Where a pool robot's floating cable leaves the shell, it gets bent in every direction for years. This piece guides it there and keeps it off the hole's edge. The cable is 14 mm across and passes upright through the middle of a 20 mm hole in a wall 3 mm thick. The hole can't be smaller, since the cable's plug has to go through it.

A neighbouring cover leaves a round space about 31 mm across at the wall, narrowing to about 30 mm at 15 mm above it. The pull on the cable is taken elsewhere. The piece comes threaded on the cable and is fitted from outside by hand, with no tools or glue. It must also come out again when the cable is changed. Sun and chlorine; 30,000 a year.

The boot has to flex with the cable and still hold in the wall, so it is one TPE moulding with a 14 mm bore.

It buttons into the hole. A 20 mm neck fills the 3 mm wall; below it a bead of 21.6 mm springs out, and above it a flange of 26 mm rests on the shell and fits the cover's space. The bead's lower end tapers to 18.8 mm, so a push of the hand seats it. At 0.8 mm a side it still pulls out for a cable change.

Above the flange a thin sleeve carries four ribs, 3.2 mm apart and slightly smaller toward the top. Between the ribs the wall is only 1.6 mm, so the sleeve bends there and spreads the cable's bend over its length. The boot ends about 16 mm above the shell. The mould's halves meet in a plane through the axis and open square to it, because ribs and bead would be undercuts to a mould that opens along the axis, and a side core forms the bore.

The part in CadQuery (millimetres):

```python
"""Cable boot. A ribbed strain relief, buttoned into the shell.

z points up from the ground under the robot; the outer face of the shell's wall lies at BOOT_SEAT.
"""

import cadquery as cq

WALL = 3
CABLE_D = 14
BOOT_SEAT = 210.5
BOOT_HOLE = 20
BOOT_RIBS = 4


def turned(*profile):
    """The profile (r, z) revolved about z."""
    return cq.Workplane("XZ").polyline(profile).close().revolve(360, (0, 0, 0), (0, 1, 0))


bore, neck, hole, foot = CABLE_D / 2, CABLE_D / 2 + 2, BOOT_HOLE / 2, BOOT_SEAT - WALL
ribs = [p for k in range(BOOT_RIBS) for z, r in [(BOOT_SEAT + 3.5 + 3.2 * k, neck + 1.6 - 0.15 * k)]
        for p in ((neck - 0.4, z), (r, z + 0.4), (r, z + 1.6), (neck - 0.4, z + 2))]
top = ribs[-1][1] + 0.8

result = turned((bore, foot - 3), (hole - 0.6, foot - 3), (hole + 0.8, foot - 0.8), (hole + 0.8, foot), (hole, foot),
                (hole, BOOT_SEAT), (hole + 3, BOOT_SEAT), (hole + 3, BOOT_SEAT + 2),
                (neck - 0.4, BOOT_SEAT + 2.5), *ribs, (neck - 0.4, top), (bore, top))
```
